- This is the left wall of a refrigerator's cold chamber, with foam behind it. 3,000 are needed a year.
- Datum: cabinet centreline, front plane, room floor. The wall's chamber face is 264 mm from the centreline.
- One folded 0.6 mm steel sheet forms ceiling, rear, step and floor. Its left edge is 263.4 mm from the centreline. Its chamber faces are: ceiling 1,495 mm up; rear 512 mm back; floor 123 mm up; a step 225 mm up, from 305 mm back to the rear.
- The mouth strip's back face, 2 mm behind the front, meets the wall's front edge.
- Two shelf posts stand 58 and 275 mm back. Each has seven 3.5 mm screws, the lowest 261 mm up, then every 177.8 mm. They bite in 2.7 mm pilot holes in steel strips behind the wall, and are driven after foaming.
- The posts bring down half of seven 235 N shelf loads: 823 N.
- The outer wall is 32 mm away.
- Before foaming, a 2.5 mm bead of sealant is laid inside the chamber, along the wall's seam with floor, riser and step.
- Chamber at 2 to 8 °C, damp and wiped down; foam must not leak in.

A wall 1,372 mm high with a step in its outline is easily cut by laser and folded, with no forming tool. It is 0.6 mm DC01 steel, spot-welded to the folded sheet and then powder-coated against the damp.

Five flanges follow ceiling, rear, step, riser and floor. They lie outside the folded sheet and lap it by 264 − 248 − 0.6 = 15.4 mm. The rising foam therefore presses each lap shut, and no flange stands in the chamber.

At the step's front edge two flanges come out of the same notch in the flat blank. The riser's flange stops 20 mm below the step, so that the step's flange has metal to be cut from. This leaves a slit 0.6 mm wide and 20 mm high beside the folded sheet, which the bead of sealant closes before the foam comes.

Fourteen 4 mm holes let the 3.5 mm post screws pass freely into the strips behind. The threads pull there, in thicker steel, and the thin wall is clamped between. Shared evenly, each screw carries 823 / 14 = 59 N.

The posts are screwed on only after foaming, so bare holes would let the rising foam in through the strips' 2.7 mm pilot holes. It would also come in at both ends of the ceiling's seam, which neither flange nor bead closes: the ceiling's flange starts 16 mm back and stops 2 mm short of the rear. All fourteen holes and both seam ends are therefore taped over on the chamber side, once the mouth strip is on and before foaming. The tape is peeled off afterwards, and the screws cut through the little foam left in the pilot holes.

The model, in CadQuery:

```python
"""Left liner."""

import cadquery as cq

SKIN = 0.6
WALL_X, FLOOR_Z, CEILING_Z, REAR_Y = 264, 123, 1495, 512
STEP_Y, STEP_Z = 305, 225
LINER_Y = 2
LAP = 16
CLEAR = 4  # holes for 3.5 tapping screws; taped over on the chamber side before foaming
UPRIGHT_YS = (58, 275)
UPRIGHT_Z = FLOOR_Z + 4
SLOT_PITCH = 12.7
SLOT_COUNT = 96
SLOT_END = 7
SHELF_STEP = 14
SCREW_SLOTS = range(10, SLOT_COUNT, SHELF_STEP)
UPRIGHT_SCREW_ZS = [UPRIGHT_Z + SLOT_END + SLOT_PITCH * k for k in SCREW_SLOTS]

LINER = [(LINER_Y, CEILING_Z), (REAR_Y, CEILING_Z), (REAR_Y, STEP_Z), (STEP_Y, STEP_Z), (STEP_Y, FLOOR_Z), (LINER_Y, FLOOR_Z)]

x, edge, over = WALL_X + SKIN, WALL_X - LAP, 2 * SKIN


def folded(plane, line, out, start, end):
    """Bent sheet: a lap on the wall, bent inward past the line on its out side (1 or -1); the inside radius is SKIN."""
    way = -1 if plane == "XZ" else 1  # the normal of XZ is -y
    return (
        cq.Workplane(plane)
        .workplane(offset=way * start)
        .moveTo(x, line - out * LAP)
        .lineTo(x, line)
        .tangentArcPoint((x - over, line + out * over), relative=False)
        .lineTo(edge, line + out * over)
        .lineTo(edge, line + out * SKIN)
        .lineTo(x - over, line + out * SKIN)
        .tangentArcPoint((WALL_X, line), relative=False)
        .lineTo(WALL_X, line - out * LAP)
        .close()
        .extrude(way * (end - start))
    )


screw_holes = (
    cq.Workplane("YZ", origin=(x - 5, 0, 0))
    .pushPoints([(y, z) for y in UPRIGHT_YS for z in UPRIGHT_SCREW_ZS])
    .circle(CLEAR / 2)
    .extrude(10)
)

side = (
    cq.Workplane("YZ", origin=(WALL_X, 0, 0))
    .polyline(LINER)
    .close()
    .extrude(SKIN)
    .union(folded("XZ", CEILING_Z, 1, LAP, REAR_Y - 2))  # the seam's ends are taped too
    .union(folded("XZ", FLOOR_Z, -1, LAP, STEP_Y - 2))
    .union(folded("XY", REAR_Y, 1, STEP_Z + 2, CEILING_Z - 2))
    .union(folded("XZ", STEP_Z, -1, STEP_Y + 3, REAR_Y - 2))
    .union(folded("XY", STEP_Y, 1, FLOOR_Z + 2, STEP_Z - LAP - 4))
    .cut(screw_holes)
)

result = side.mirror("YZ")
```
